This plate joins the round foot of a robot arm, 190 mm across with a 136 mm opening underneath, to a 90 mm square aluminium column with M12 threads on a 45 mm square. From the common centre, with 0° square to a side of the column, the foot needs four M8 threads at 0°, 90°, 180° and 270° and two 8 mm locating pins at 45° and 225°, all on a 170 mm circle; its screws reach 16 mm into the plate, and its pins stand 8 mm proud. The arm tips the joint with up to 580 N m, nothing may rise above the upper face except the pins, the plate may be up to 30 mm thick, and 4,000 are made a year for indoor use.

The foot's bolts stand 85 mm from the centre but the column's side is only 45 mm out, so the bolts pull 40 mm outside it and the plate must not flex. Tipping pulls one bolt with at most 580 / 0.17 = 3.4 kN. On that side only the M12 screws hold the plate down, 22.5 mm from the centre, so the pull has a lever of 62.5 mm and bends the plate with 213 N m. At 25 mm thick, the plate sees about 57 MPa over a 90 mm width less the two 27 mm countersinks, well below the 240 MPa at which 6061-T6 may yield.

That thickness also gives the M8 screws their full 16 mm of thread, and the 8 mm pins sit in reamed holes 13 mm deep. The M8 threads go right through, which is easier to tap and clean.

The M12 screws are countersunk, so their heads lie flush with the face on which the foot stands.

I make it a plain disc of 6061-T6, 190 mm across to match the foot. It is turned on both faces, drilled, and anodised. The edges are chamfered.

CAD program (OpenSCAD, mm):

```openscad
// Top plate.

$fn = 96;

CLEARANCE = 13.5;  // for COLUMN_SCREW
SUNK_HEAD = 2.24;  // ISO 10642, in diameters
FOOT_D = 190;
FOOT_CIRCLE = 170;
FOOT_BOLT = 8;
FOOT_DOWEL = 8;
GLAND_ANGLE = 135;
TOP_PLATE = 25;
COLUMN_PITCH = 45;
COLUMN_SCREW = 12;
FOOT_BOLT_ANGLES = [45, 135, 225, 315];
FOOT_DOWEL_ANGLES = [90, 270];
eps = 0.3;

// Holes enter downwards from z = 0.
module through(d) {
    translate([0, 0, -TOP_PLATE - 1])
        cylinder(d = d, h = TOP_PLATE + 1 + eps);
}

module reamed(d, depth) {
    tip = 0.3 * (d - 0.15);
    rotate_extrude()
        polygon([[0, eps], [0, -depth - tip], [d / 2, -depth], [d / 2, eps]]);
}

module sunk(m, d) {
    head = SUNK_HEAD * m / 2;
    through(d);
    translate([0, 0, d / 2 - head])
        cylinder(r1 = d / 2, r2 = head + eps, h = head - d / 2 + eps);
}

module around(r, z, angles) {
    for (a = angles)
        rotate([0, 0, a]) translate([r, 0, z]) children();
}

module grid(dx, dy, z) {
    for (i = [-1, 1], j = [-1, 1])
        translate([i * dx / 2, j * dy / 2, z]) children();
}

module top_plate_profile() {
    r = FOOT_D / 2;
    polygon([[0, 0], [r - 1, 0], [r, 1], [r, TOP_PLATE - 0.5], [r - 0.5, TOP_PLATE], [0, TOP_PLATE]]);
}

module top_plate_holes() {
    rotate([0, 0, GLAND_ANGLE]) {
        // Tapped right through
        around(FOOT_CIRCLE / 2, TOP_PLATE, FOOT_BOLT_ANGLES) through(FOOT_BOLT);
        around(FOOT_CIRCLE / 2, TOP_PLATE, FOOT_DOWEL_ANGLES) reamed(FOOT_DOWEL, 13);
    }
    grid(COLUMN_PITCH, COLUMN_PITCH, TOP_PLATE) sunk(COLUMN_SCREW, CLEARANCE);
}

difference() {
    rotate_extrude($fn = 240) top_plate_profile();
    top_plate_holes();
}
```
